Design the outer body of a folding rotor blade that turns anticlockwise, seen from above. It encloses a finished PA6-GF30 core: a disc 39 mm across and 4.4 thick at the root, then a spar in the middle third of the blade's thickness, out to 684 mm from the bolt. Tapered 3 mm pips on both its faces, three on the disc and eight along the spar, reach the blade's surface.

Datum: the blade bolt's axis, 42 mm from the rotor's shaft. The rotor measures 1,575 mm. The root turns on a 14 mm steel sleeve between two plastic washers 48 mm across, whose faces are 13 mm apart. A wave spring, 22 mm outside and 1.2 high when loaded, presses between root and upper washer.

Two blades lift 310 N at 1,900 rpm and 465 N at 2,330. At 2,400 rpm the finished blade may pull 7 kN on its sleeve. Expect sun, rain and chemicals. 80,000 a year.

At 7 kN the sleeve presses on the root with 7,000 / (14 x 11.8) = 42 MPa, which PA6-GF30 can bear. The same material as the core lets the two melt together, and moulding repeats the shape so that blades can be matched.

The root is a 46 mm eye, 12.8 mm thick, which leaves 0.2 mm of play between the washers. A recess in its top holds the spring. With the core inside, the eye's new layers are only 4.2 mm thick, so they set without voids.

From the eye the section changes from an oval to a cambered aerofoil. Its chord is widest, about 84 mm (80 in plan), near 172 mm out. Pitch falls from 18 degrees there to 7 near the tip, as the speed rises. The blade also rises outward by 5.5 degrees, so lift and centrifugal pull partly balance at the root. Both edges keep a 1 mm land, which the mould can fill.

The part in CadQuery (millimetres):

```python
"""Blade anticlockwise."""

import math
import cadquery as cq

ROTOR_D, BLADE_BOLT_R, CONING, LUG_D = 1575, 42, 5.5, 46
LUG_UP = 4.5
LUG_DOWN = 8.5
BLADE = [(12, 19, -19, 3.5, 7.8, 0), (42, 22, -22, 3.5, 7.4, 0), (75, 26, -27, 4.4, 5.8, 3), (125, 29, -37, 6, 3.8, 10), (172, 30, -50, 7.2, 2.4, 18), (300, 29, -47, 7, 2.2, 15),
         (400, 29, -44, 6.6, 2, 12), (500, 28, -40, 5.7, 1.8, 10), (600, 27, -34, 4.6, 1.4, 8), (680, 23, -29, 3.4, 1, 7), (720, 17, -26, 2.5, 0.8, 7),
         (ROTOR_D / 2 - BLADE_BOLT_R, 8, -25, 1.6, 0.4, 7)]


def sin(angle):
    return math.sin(math.radians(angle))


def cos(angle):
    return math.cos(math.radians(angle))


def tan(angle):
    return math.tan(math.radians(angle))


def ring(radius, count, start=0):
    """Places on a pitch circle."""
    return [(radius * cos(start + 360 * k / count), radius * sin(start + 360 * k / count)) for k in range(count)]


SIDES = (1, -1)
SLEEVE_D = 14  # the steel sleeve's outside diameter
BLADE_SPRING, LUG_PLAY = (22, 14.6, 1.2), 0.2  # a wave spring in the lug sets the folding friction, 1 N m
CORE_LUG_D, CORE_T, CORE_Z, CORE_END, PIP_D, PIP_EVERY, GATE_FLAT = LUG_D - 7, 4.4, (LUG_UP - LUG_PLAY - LUG_DOWN) / 2, 690, 3, 4, 0.5


def blade_rows():
    """Rows at even steps, on curves that pass through the named ones and never overshoot them."""
    rates = [[(v - u) / (b[0] - a[0]) for u, v in zip(a, b)] for a, b in zip(BLADE, BLADE[1:])]
    slopes = [rates[0], *([2 * p * q / (p + q) if p * q > 0 else 0 for p, q in zip(a, b)] for a, b in zip(rates, rates[1:])), rates[-1]]
    rows, count = [], 36
    for i in range(count + 1):
        x = BLADE[0][0] + (BLADE[-1][0] - BLADE[0][0]) * i / count
        k = min(sum(row[0] <= x for row in BLADE) - 1, len(BLADE) - 2)
        h = BLADE[k + 1][0] - BLADE[k][0]
        t = (x - BLADE[k][0]) / h
        rows.append([(1 + 2 * t) * (1 - t) ** 2 * a + t * (1 - t) ** 2 * h * p + t * t * (3 - 2 * t) * b + t * t * (t - 1) * h * q
                     for a, b, p, q in zip(BLADE[k], BLADE[k + 1], slopes[k], slopes[k + 1])])
    return rows


def chord_point(x, y, pitch):
    return cq.Vector(x, y, y * tan(pitch) + (math.hypot(max(x - 130, 0), 40) - 40) * tan(CONING))


def ovality(x):
    return max(0, min(1, (125 - x) / 75))


def aerofoil(x, lead, trail, above, below, pitch):
    """Near the root the section is a full oval. Further out it is cambered, an eighth of its chord thick, and has its mass a third of the chord behind its nose. Both edges keep a land."""
    foil, full = [(0, 0), (0.02, 2.1), (0.35, 0.5), (0.5, 0), (1, 0)], [(0, 0), (0.25, 1.9), (0.5, 0.2), (0.75, 1.9), (1, 0)]
    poles = [[u + (v - u) * ovality(x) for u, v in zip(a, b)] for a, b in zip(foil, full)]
    up, low = ([chord_point(x, lead + (trail - lead) * s, pitch) + cq.Vector(0, 0, land + high * h) for s, h in poles] for land, high in ((0.5, above), (-0.5, -below)))
    return [cq.Edge.makeBezier(up), cq.Edge.makeLine(up[-1], low[-1]), cq.Edge.makeBezier(low), cq.Edge.makeLine(low[0], up[0])]


def between_skins(row, along, up):
    """A point of a section, by its shares of the way from the nose and from the underside."""
    top, _, bottom, _ = aerofoil(*row)
    start, end = bottom.positionAt(along), top.positionAt(along)
    return start + (end - start) * up


def core_span(row):
    """Where the section's thick part begins and ends."""
    return 0.07, 0.52 + 0.38 * math.sqrt(ovality(row[0]))


def core_section(row):
    """The middle third of the section's thick part, with a land at both edges."""
    nose, tail = core_span(row)
    first, last = (between_skins(row, along, 1 / 2) for along in (nose, tail))
    up, low = ([first + land, *[between_skins(row, along, share) for along in (nose + 0.06, (nose + tail) / 2, tail - 0.06)], last + land]
               for share, land in ((2 / 3, cq.Vector(0, 0, 0.45)), (1 / 3, cq.Vector(0, 0, -0.45))))
    return up + low[::-1]


def core_rows():
    return [row for row in blade_rows() if row[0] < CORE_END]


def lug(d, z, height):
    """Round, with a flat for the gate."""
    flat = GATE_FLAT - d / 2
    half = math.sqrt((d / 2) ** 2 - flat ** 2)
    return (
        cq.Workplane("XY", origin=(0, 0, z))
        .moveTo(flat, -half)
        .threePointArc((d / 2, 0), (flat, half))
        .close()
        .extrude(height, taper=1)
    )


def blade_body():
    """Solid, for stiffness in twist: even in damp nylon it is free of flutter to 2800 rpm."""
    top = LUG_UP - LUG_PLAY
    spring_seat = (
        cq.Workplane("XY", origin=(0, 0, top))
        .circle((BLADE_SPRING[0] + 0.6) / 2)
        .extrude(LUG_UP - BLADE_SPRING[2] - top, taper=3)
    )
    bore = cq.Workplane("XY").circle((SLEEVE_D + 0.2) / 2).extrude(10, both=True)
    return (
        cq.Workplane(obj=cq.Solid.makeLoft([cq.Wire.assembleEdges(aerofoil(*row)) for row in blade_rows()]))
        .union(lug(LUG_D, 0, top))
        .union(lug(LUG_D, 0, -LUG_DOWN))
        .cut(spring_seat)
        .cut(bore)
    )


def blade_core():
    """The first of a blade's two shots, so that no wall that sets at once is over 4.5; pips stand it off both halves of the second mould"""
    pips = [*[cq.Vector(x, y, CORE_Z) for x, y in ring(15, 3, 60)], *[between_skins(row, 0.28, 1 / 2) for row in core_rows()[2::PIP_EVERY]]]
    core = cq.Workplane(obj=cq.Solid.makeLoft([cq.Wire.makePolygon(core_section(row), close=True) for row in core_rows()]))
    for way in SIDES:
        core = core.union(lug(CORE_LUG_D, CORE_Z, way * CORE_T / 2))
        for pip in pips:
            core = core.union(cq.Workplane("XY", origin=pip.toTuple()).circle(PIP_D / 2).extrude(way * 8, taper=3))
    return core


result = blade_body().cut(blade_core())
```
